On an orbital welding head, the spindle leaves the fixed drive nose through an open ring gap, and spatter and ends of the 0.8 mm welding wire must be kept out of the bearing behind it by a shield that turns with the spindle. The nose is rounded there to a radius of 52 mm, but reaches out to 72 mm at one side; 11 mm in front of it, on the 24.96 mm spindle, begins the torch carrier, whose back has four M4 threads at (±16.5, ±9) mm from the axis. The shield turns at up to 17 rpm, sees the arc's radiant heat from about 200 mm, counts towards a payload of 8 kg, and is needed 300 times a year.

The shield fills the space between carrier and nose but for a 0.5 mm running gap, so it is a disc 10.5 mm thick. At 108 mm across it overlaps the nose's round part by 2 mm, and spatter from the front has no straight way to the bearing. Nor have wire ends: at 0.8 mm they could drop into a 1 mm gap at the rim and slide down to the spindle, but they are too thick for 0.5 mm. The screw holes are drilled to the disc's full 10.5 mm, because at 10 mm the drill's point would leave them only 2.8 mm wide at the carrier, too narrow for M4. The 25.2 mm bore clears the spindle, which the disc needn't grip: four screws hold it to the carrier.

Those screws go in from the nose's side. Their heads are countersunk, because anything proud would scrape in the 0.5 mm gap.

Phenolic laminate chars rather than melts under stray spatter, and if it should touch the nose it doesn't score the aluminium. It is also light: 90 cm³ at 1.4 g/cm³ is about 126 g, half of what aluminium would weigh. The disc is turned from sheet, then drilled, with 0.5 mm chamfers on its rims.

The part in FreeCAD (millimetres):

```python
"""Rotor disc. z runs forward along the spindle's axis: the nose ends at z = 141, and the carrier begins at 152."""

import FreeCAD as App
import Part
from FreeCAD import Vector

LEAD_IN = 0.5
CLEAR = {3: 3.4, 4: 4.5, 5: 5.5, 6: 6.6, 8: 9, 10: 11, 12: 13, 16: 18}  # ISO 273, but for M16


def grid(us, vs):
    return [(u, v) for u in us for v in vs]


def bush(bore, d, z0, z1, chamfer=0.3):
    base = Vector(0, 0, z0)
    ring = Part.makeCylinder(d / 2, z1 - z0, base).cut(Part.makeCylinder(bore / 2, z1 - z0, base))
    return ring.makeChamfer(chamfer, [e for e in ring.Edges if isinstance(e.Curve, Part.Circle)])


def drill(level, point, d, depth):
    return Part.makeCylinder(d / 2, depth, Vector(*point, level))


def countersink(level, point, size):
    return Part.makeCone(2.24 * size / 2, 0, 1.12 * size, Vector(*point, level))  # ISO 10642


BALL_25 = (25, 37, 7)
NOSE_END = 141
DISC_X = NOSE_END + 0.5  # too narrow a gap for ends of the 0.8 mm wire
CARRIER_X = 152
DISC_HOLES = grid((-16.5, 16.5), (-9, 9))

part = bush(BALL_25[0] + 0.2, 108, DISC_X, CARRIER_X, LEAD_IN)
for p in DISC_HOLES:
    part = part.cut(drill(DISC_X, p, CLEAR[4], CARRIER_X - DISC_X))
    part = part.cut(countersink(DISC_X, p, 4))

result = part
Part.show(result)
```
